A robot joint's brake has a slip clutch on its motor shaft. A hardened star, 2 mm thick with a 43 mm hub, runs free on the shaft between two of these washers, which must turn with the shaft. The shaft is 30 mm across with two flats, 28 mm apart. A wave washer presses the stack with 900 N, and it is laid in grease with a friction of about 0.13.

The clutch should slip at 4.2 N m. Between the circlips there are 6.5 mm, of which star, wave washer and a shim take 4.9. A brake pin rises beside the hub, so stay within 60 mm diameter. Slips are rare but sudden. Yearly need: 12,000.

Two faces share the slip, so the mean friction radius must be 4.2 / (2 × 0.13 × 900) = 18 mm. With the shaft at 30 mm, that makes the outside 42 mm, just inside the star's 43 mm hub. The pressure on the face is then about 1.3 MPa.

The stack leaves 1.6 mm for two washers, so each is 0.8 mm thick. The hole follows the shaft with 0.1 mm of play: 30.1 mm round and 28.1 across the flats. Each washer takes 2.1 N m on the corners of those flats, about 200 N a corner on an edge only 0.8 mm thick. Soft sheet would be upset there and the washer would work loose, so it is hard spring strip. A flat shape in this number is blanked in one stroke, hole and outside together.

CAD program (OpenSCAD, mm):

```openscad
// Large friction washer. It turns with the shaft's two flats.

$fn = 96;

FRICTION_T = 0.8;
KEY_PLAY = 0.1;

shaft = 30;
shim_d = 42;
flats = 28;

eps = 0.01;

module hole() {
    intersection() {
        circle(d = shaft + KEY_PLAY);
        square([flats + KEY_PLAY, shim_d], center = true);
    }
}

difference() {
    cylinder(d = shim_d, h = FRICTION_T);
    translate([0, 0, -eps])
        linear_extrude(FRICTION_T + 2 * eps)
            hole();
}
```
